The upper body of a serving robot stands on this floor, which is also the ceiling of the lidar's slot below. Positions are from the robot's middle and its drive axle.

Four steel risers, 25 mm across with M8 threads, support it from below, 100 mm to each side and 44 and 205 mm behind the axle. Two frame beams, 30 mm wide, lie on it along the same lines from 190 mm ahead to 225 mm behind. They bring down 66 kg, at up to 2 g, and must be kept from racking when someone pushes the body. The covers round it leave 438 mm of width, 237 mm ahead and 242 mm behind. Four cable plugs lie below, within 61 mm of the middle and 101 to 141 mm behind the axle; they are joined by hand from above. A rubber trim lines the edge of the opening for them: it reaches 3 mm over the floor's top, and its lip, 10 mm high, keeps spills out of the base. 1,500 a year.

The main load should not bend this plate. Each beam lies directly over its risers, and M8 screws clamp beam, deck and riser together, so the weight passes straight through. What remains for the deck is to tie the two beams, which a flat sheet does well in its own plane, and to close the slot from above.

That allows aluminium, 5 mm thick and laser-cut, with no bends and no tooling. It weighs about 2.4 kg; the same plate in steel would weigh 7 kg. That would not make the robot tip sooner, since the deck, 250 mm above the floor, lies below its centre of gravity, which is about 350 mm up when empty and 490 mm when loaded. But the drives would have nearly 5 kg more to move on every trip.

The outline follows the covers and stays a few millimetres inside them. Four more holes, 135 and 10 mm ahead of the axle, fix the front of each beam, beyond the risers.

A window of 156 x 108 mm with 20 mm corners, centred 136 mm behind the axle, lets a hand reach the plugs. It stays 7 mm inside the beams, so that the rubber trim clears them by 4 mm. The plate is powder-coated dark, since it can be seen through the slot.

The part in build123d (millimetres):

```python
"""Deck. Floor of the upper body and ceiling of the lidar gap."""

import math
from build123d import *

SIDES = (-1, 1)
CLEAR = {2: 2.4, 3: 3.4, 4: 4.5, 5: 5.5, 6: 6.6, 8: 9}   # ISO 273 clearance holes


def pairs(*spots):
    """Each (x, ...) with its mirror image across the middle of the robot."""
    return [(side * x, *rest) for x, *rest in spots for side in SIDES]


def sin(angle):
    return math.sin(math.radians(angle))


def cos(angle):
    return math.cos(math.radians(angle))


def tan(angle):
    return math.tan(math.radians(angle))


BODY_PLAN = (222, -240, 245, 100, 1200, 46)
DECK_WINDOW = (156, 108, 20)
DECK_WINDOW_Y = 136
DECK_T = 5
DECK_IN = 5.5
FRAME_X = 100
RISERS = pairs((FRAME_X, 44), (FRAME_X, 205))
DECK_SCREWS = pairs((FRAME_X, -135), (FRAME_X, -10))


def arc(a, b, centre):
    """The short arc from a to b about centre."""
    a, b, centre = Vector(a), Vector(b), Vector(centre)
    return Edge.make_three_point_arc(a, centre + ((a + b) / 2 - centre).normalized() * (a - centre).length, b)


def plan(sizes, inset=0, z=0, splay=0):
    """An outline with a bowed front and round corners. With splay the sides spread by that angle and end square."""
    half, front, rear, corner, bow, heel = sizes
    bow_at = Vector(0, front + bow, z)
    x = half - corner
    y = bow_at.Y - math.sqrt((bow - corner) ** 2 - x ** 2)
    corner, heel, half, rear = corner - inset, heel - inset, half - inset, rear - inset
    edges, noses, tails = [], [], []
    for side in SIDES:
        at = Vector(side * x, y, z)
        nose = at + (at - bow_at).normalized() * corner
        flank = at + Vector(side * cos(splay), -sin(splay)) * corner
        edges.append(arc(nose, flank, at))
        if splay:
            tail = Vector(flank.X + side * (rear - flank.Y) * tan(splay), rear, z)
            edges.append(Edge.make_line(flank, tail))
        else:
            turn, tail = Vector(side * half, rear - heel, z), Vector(side * (half - heel), rear, z)
            edges += [Edge.make_line(flank, turn), arc(turn, tail, (tail.X, turn.Y, z))]
        noses.append(nose)
        tails.append(tail)
    return Wire([arc(*noses, bow_at), *edges, Edge.make_line(*tails)])


def oblong(w, h, r, plane=Plane.XY):
    """A rounded rectangle about the plane's origin; r = None gives round ends."""
    with BuildSketch(plane) as shape:
        if r:
            RectangleRounded(w, h, r)
        else:
            SlotOverall(max(w, h), min(w, h), rotation=90 * (h > w))
    return shape.sketch.face().outer_wire()


def peg(at, way, length, d, draft=0):
    """A round from at along way, d across at its start and narrowing by draft."""
    plane = Plane(at, z_dir=way)
    return Solid.make_cone(d / 2, d / 2 - length * tan(draft), length, plane) if draft else Solid.make_cylinder(d / 2, length, plane)


def drilled(spots, d, z0, z1):
    return [peg((x, y, z0), (0, 0, 1), z1 - z0, d) for x, y in spots]


def deck_window(grow=0, z=0):
    w, length, r = DECK_WINDOW
    return oblong(w + 2 * grow, length + 2 * grow, r + grow, Plane((0, DECK_WINDOW_Y, z)))


with BuildPart() as deck:
    extrude(Face(plan(BODY_PLAN, DECK_IN)), DECK_T, dir=(0, 0, 1))
    extrude(Face(deck_window()), DECK_T, dir=(0, 0, 1), mode=Mode.SUBTRACT)
    for spots, d in ((RISERS, CLEAR[8]), (DECK_SCREWS, CLEAR[5])):
        add(drilled(spots, d, 0, DECK_T), mode=Mode.SUBTRACT)

result = deck.part
```
